We need the end shield for the coupling end of a 50 kW wind turbine generator. It centres the rotor in an air gap of only 1.5 mm.

Positions run outward from the frame's joint face.

- Frame: 420 mm bore, face 470 mm across, four M10 threads on a 446 mm circle.
- Bearing 6312 (60 × 130 × 31 mm) from -15 to +16 mm; its outer ring must sit tight.
- Shaft: 60 mm, passing out.
- Loads: about half of a rotor estimated at 100 kg, so 0.5 kN, and 500 N outward from a preload spring at the far end.
- A fan turns inside, up to -30 mm. Its air must leave through the frame, not here.
- An air duct's wall stands round the shield's lower half at +8 to +10 mm, and ends at the shaft's height. Its half-round cut-out, 473 mm across, should be nearly closed by the shield.
- A coupling guard starts at +28 mm.
- Damp air; 12 a year.

The rotor's centring decides this part. Spigot and bearing seat are turned in one setting, and the 419.94 mm spigot can shift by only 0.03 mm in its 420 mm bore, a fiftieth of the air gap.

I cast it in grey iron GJL-300. It weighs about 19 kg, while a solid disc of 470 × 44 mm would start at 55 kg (7.63 dm³ × 7.2).

The plate is 14 mm thick and has no air openings, so the fan's air has to leave through the frame. Its 470 mm rim leaves 1.5 mm all along the cut-out in the duct's wall.

The hub is 160 mm across, which puts 15 mm of iron round the bearing. It stays 11 mm from the fan and 3 mm from the guard. The seat is 129.97 mm, tight on the outer ring. A shoulder of 116 mm bore outside the bearing takes the spring's 500 N and touches only that ring. The 61 mm shaft hole leaves a 0.5 mm gap against dirt.

CAD program (CadQuery, mm):

```python
"""Drive shield."""

import cadquery as cq

TIGHT = 0.03  # interference of a bearing ring
SLIP = 0.06  # play of a spigot or sliding seat
LEAD_IN = 1  # chamfer of turned edges
CAST_FILLET = 5
CLEAR = {10: 11}
BEARINGS = {  # ISO 15: bore, outside, width
    "6312": (60, 130, 31),
}
FRAME_ENDS = (-110, 370)
SHIELD_D, SHIELD_SPIGOT, SHIELD_PCD, SHIELD_SCREWS, SHIELD_T = 470, 420, 446, 4, 14
SHIELD_RIM = 6
DRIVE_SEAT = 355


def rings(*places):
    """Picks the round edges at the given (diameter, z)."""
    return lambda e: e.geomType() == "CIRCLE" and any(
        abs(2 * e.radius() - d) < 0.01 and abs(e.Center().z - z) < 0.01 for d, z in places
    )


# The joint face is on z = 0 and the outside toward +z; the bearing's inner face lies at seat.
seat = DRIVE_SEAT - FRAME_ENDS[1]
shaft, d, width = BEARINGS["6312"]
start, top, hub = seat - 4, seat + width + 9, d + 30
bore, shoulder, opening = d - TIGHT, d - 14, shaft + 1

end = (
    cq.Workplane("XZ")
    .polyline([
        (hub / 2, start),
        (hub / 2, 0),
        (SHIELD_D / 2, 0),
        (SHIELD_D / 2, SHIELD_T),
        (hub / 2, SHIELD_T),
        (hub / 2, top),
        (opening / 2, top),
        (opening / 2, seat + width + 3),
        (shoulder / 2, seat + width + 3),
        (shoulder / 2, seat + width),
        (bore / 2, seat + width),
        (bore / 2, start),
    ])
    .close()
    .revolve(360, (0, 0), (0, 1))
)
end = end.edges().filter(rings((hub, 0), (hub, SHIELD_T))).fillet(CAST_FILLET)
end = end.edges().filter(rings(
    (hub, start),
    (SHIELD_D, 0),
    (SHIELD_D, SHIELD_T),
    (hub, top),
    (opening, top),
    (opening, seat + width + 3),
    (shoulder, seat + width),
    (bore, start),
)).chamfer(LEAD_IN)

spigot = (
    cq.Workplane("XY", origin=(0, 0, -SHIELD_RIM))
    .circle((SHIELD_SPIGOT - SLIP) / 2)
    .circle((SHIELD_SPIGOT - 24) / 2)
    .extrude(SHIELD_RIM)
)
screws = (
    cq.Workplane("XY")
    .polarArray(SHIELD_PCD / 2, 0, 360, SHIELD_SCREWS)
    .circle(CLEAR[10] / 2)
    .extrude(SHIELD_T)
)

result = end.union(spigot).cut(screws)
```
